- Sheds heat from an upright stainless tube, 50.8 mm outside, into rising room air.
- Hot vent gas brings the tube to 200 °C; each tube should give off about 2.1 kW.
- Straight tube available: 1,760 mm between two plates. The stack stands on the lower plate and must be free to grow upward.
- Neighbouring tubes are 242 mm away, axis to axis. A guard stands 114 mm from the tube's axis.
- It must go on from the side and keep good contact through hundreds of heating cycles.
- 480 pieces a year.

Heated by 180 K, aluminium outgrows a 50.8 mm steel tube by about 0.06 mm, so a closed sleeve would come loose just when it is needed. I split the star into halves. They stop 1 mm short of the middle, and the 2 mm slit between them lets clamping force reach the tube.

Each half has six fins, 2.5 mm thick, on a 4 mm hub. They reach 100 mm from the axis, which leaves 42 mm between neighbouring stars and 14 mm to the guard. Three pairs, 570 mm long, give a tube about 3.2 m² of surface, so 2.1 kW needs roughly 660 W/m².

The section is constant and open, which suits extrusion in 6063 with a simple die; after that it is only sawn. Short lengths bow less and sit closer. Three of them leave 50 mm free at the top, against about 2 mm of growth.

The model, in OpenSCAD:

```openscad
// Star fin. Half a star. Two are laid on the tube from the sides, on graphite paste that doesn't set; the slit between them stays open when they are clamped.

$fn = 96;

BRANCH_D = 50.8;
FIN_D = 200;
FIN_L = 570;
FINS = 12;
FIN_T = 2.5;
FIN_HUB = 4;
FIN_SLIT = 2;

module fin() {
    hull()
        for (x = [FIN_T / 2, FIN_D / 2 - FIN_T / 2])
            translate([x, 0])
                circle(d = FIN_T);
}

module star() {
    difference() {
        union() {
            circle(r = BRANCH_D / 2 + FIN_HUB);
            for (i = [0 : FINS - 1])
                rotate((i + 0.5) * 360 / FINS)
                    fin();
        }
        circle(d = BRANCH_D);
    }
}

linear_extrude(height = FIN_L)
    intersection() {
        star();
        translate([FIN_SLIT / 2, -FIN_D / 2])
            square([FIN_D / 2, FIN_D]);
    }
```
